The thumb, or an autosampler's clamp, works a syringe plunger through this part. The clamp takes a disc 7.8 mm across and 1.5 mm thick. Taking the disc's front face as datum, a steel stem 0.8 mm in diameter, a tube with a wire inside and both ends flush, enters on the axis and may go up to 1.2 mm deep; the joint must hold it square without glue, pass a 1 N push and bear light pulls as the sample is drawn. It stays dry apart from wiping, and 50,000 a year are needed.

With no glue allowed, the disc is crimped onto the stem by a ring punch that slides over the stem and holds it square. That decides the material: C260 is a cold-working brass that bears being squeezed, where a free-cutting one may crack.

The hole is blind, 0.8 mm across as crimped and 1 mm deep. Its floor pushes directly on the ends of tube and wire, so the crimp carries only the pull. The 0.5 mm left behind it sees 1 / (π × 0.8 × 0.5) = 0.8 MPa in shear under the 1 N push, and keeps the stem from the thumb.

The disc is turned and drilled from bar, parted off, faced on the thumb side and nickel plated. A flat-ended cutter finishes the hole's floor, as an ordinary drill's point would leave a cone that the wire's end doesn't touch. Both outer edges are rounded to 0.2 mm for thumb and fingers.

The part in OpenSCAD (millimetres):

```openscad
// Button.

$fn = 96;

SLEEVE_D = 0.8;
BUTTON_D = 7.8;
BUTTON_H = 1.5;
BUTTON_ROUND = 0.2;
BUTTON_HOLE_D = SLEEVE_D;  // as crimped by a ring punch, whose faint mark is left off
BUTTON_HOLE_DEPTH = 1;
eps = 0.01;

// Right half of the button's section, with its outer corners rounded
module button_profile() {
    intersection() {
        offset(r = BUTTON_ROUND)
            offset(delta = -BUTTON_ROUND)
                translate([-BUTTON_D / 2, 0])
                    square([BUTTON_D, BUTTON_H]);
        translate([0, -eps])
            square([BUTTON_D, BUTTON_H + 2 * eps]);
    }
}

module button() {
    difference() {
        rotate_extrude()
            button_profile();
        translate([0, 0, -eps])
            cylinder(d = BUTTON_HOLE_D, h = BUTTON_HOLE_DEPTH + eps);
    }
}

button();
```
